Two motors turn the upper body of a research robot through this gear, which sits on the lower end of the body's hollow shaft. Heights are from that end of the shaft.
- Shaft: 55 mm, with a key 8 mm wide that stands 3 mm proud and begins 2 mm up.
- Two steel pinions of module 2 with 21 teeth mesh with it. Their axes are 65 mm from the shaft's, and their teeth reach from 0 to 12 mm.
- A fixed plate lies 1 mm below the shaft's end. A pulley on the same shaft begins 12.5 mm up.
- Peak torque 70 N m, from both pinions together, in both directions.
- It isn't taken off in service.
- Indoors, greased now and then. 20 a year.

The centre distance fixes the teeth: 2 x 65 / 2 - 21 = 44. That gives 92 mm over the tips. The width of 12 mm matches the pinions and leaves 1 mm to the plate below and 0.5 mm to the pulley above.

Each pinion pushes with 35 N m / 0.044 m = 795 N. Over 12 mm of module 2, with a form factor of 0.40, the tooth root sees 795 / (12 x 2 x 0.40) = 83 MPa, which suits C45 without hardening.

At 20 a year the gear is turned from thick tube, which saves drilling out the middle, and then hobbed, broached and blackened.

It needs no hub. The bore is 0.06 mm under the shaft, so a press fit holds it in place, and the keyway carries the reversing torque. Between the top of the keyway and the tooth roots 10.7 mm of steel remain.

The part in FreeCAD (millimetres):

```python
"""Turret gear; the shaft's lower end lies at z = 221."""

import math
import FreeCAD as App
import Part
from FreeCAD import Vector

BREAK = 0.5  # lead-in chamfer of turned edges
HUB_PRESS = 0.06
TURRET_TEETH = 44
STEER_MODULE = 2
STEER_GEAR_Z = 221
STEER_GEAR_W = 12
RING = (55, 120, 15, 85)  # the roller bearing higher up on the same shaft: bore, which is the shaft's diameter, outside, width, rollers' circle
TURRET_KEY = (8, 7, 40)
TURRET_KEY_PROUD = 3.3


def sin(angle):
    return math.sin(math.radians(angle))


def cos(angle):
    return math.cos(math.radians(angle))


def polar(radius, angle):
    return Vector(radius * cos(angle), radius * sin(angle), 0)


def half_outline(low, high, outside, bore):
    """The (radius, z) corners of a turned shape, up the outside and down the bore, with its outer corners chamfered."""
    outer, inner = outside / 2, bore / 2
    return [
        (outer - BREAK, low), (outer, low + BREAK),
        (outer, high - BREAK), (outer - BREAK, high),
        (inner + BREAK, high), (inner, high - BREAK),
        (inner, low + BREAK), (inner + BREAK, low),
    ]


def turn(outline):
    points = [Vector(r, 0, z) for r, z in outline]
    face = Part.Face(Part.makePolygon(points + points[:1]))
    return face.revolve(Vector(0, 0, 0), Vector(0, 0, 1), 360)


def tooth_gaps(module, teeth, low_z, high_z, backlash=0.1):
    """Between involute teeth of 20 degrees, of which one points along x."""
    pitch = module * teeth / 2
    base, root, tip = pitch * cos(20), pitch - 1.25 * module, pitch + 1.1 * module
    involute = lambda r: math.degrees(math.tan(math.acos(min(base / r, 1))) - math.acos(min(base / r, 1)))
    half = lambda r: 90 / teeth + math.degrees(backlash / 2 / pitch) - involute(pitch) + involute(r)
    low = max(base, root + 0.35 * module)
    flank = [polar(root, half(low) - math.degrees(0.2 * module / root)), *(polar(r, half(r)) for r in (low, (low + tip) / 2, tip))]
    other = [Vector(p.x, -p.y, 0) for p in flank]
    outer = Vector(tip + module, 0, 0)
    wire = Part.Wire([
        Part.makeLine(flank[1], flank[0]),
        Part.makeLine(flank[0], other[0]),
        Part.makeLine(other[0], other[1]),
        Part.Arc(*other[1:]).toShape(),
        Part.makeLine(other[3], outer),
        Part.makeLine(outer, flank[3]),
        Part.Arc(flank[3], flank[2], flank[1]).toShape(),
    ])
    gap = Part.Face(wire).extrude(Vector(0, 0, high_z - low_z))
    gap.translate(Vector(0, 0, low_z))
    return [gap.rotated(Vector(0, 0, 0), Vector(0, 0, 1), (i + 0.5) * 360 / teeth) for i in range(teeth)]


def keyway(bore, low, high, width, proud):
    """In a hub, toward x."""
    return Part.makeBox(bore / 2 + proud, width, high - low, Vector(0, -width / 2, low))


STEER_GEAR_TOP = STEER_GEAR_Z + STEER_GEAR_W


def make_turret_gear():
    gear = turn(half_outline(STEER_GEAR_Z, STEER_GEAR_TOP, STEER_MODULE * (TURRET_TEETH + 2), RING[0] - HUB_PRESS))
    # the seam of the turned faces goes where a tooth gap and the keyway remove it
    gear.rotate(Vector(0, 0, 0), Vector(0, 0, 1), 180 / TURRET_TEETH)
    gear = gear.cut(keyway(RING[0], STEER_GEAR_Z, STEER_GEAR_TOP, TURRET_KEY[0], TURRET_KEY_PROUD))
    return gear.cut(tooth_gaps(STEER_MODULE, TURRET_TEETH, STEER_GEAR_Z, STEER_GEAR_TOP))


result = make_turret_gear()
Part.show(result)
```
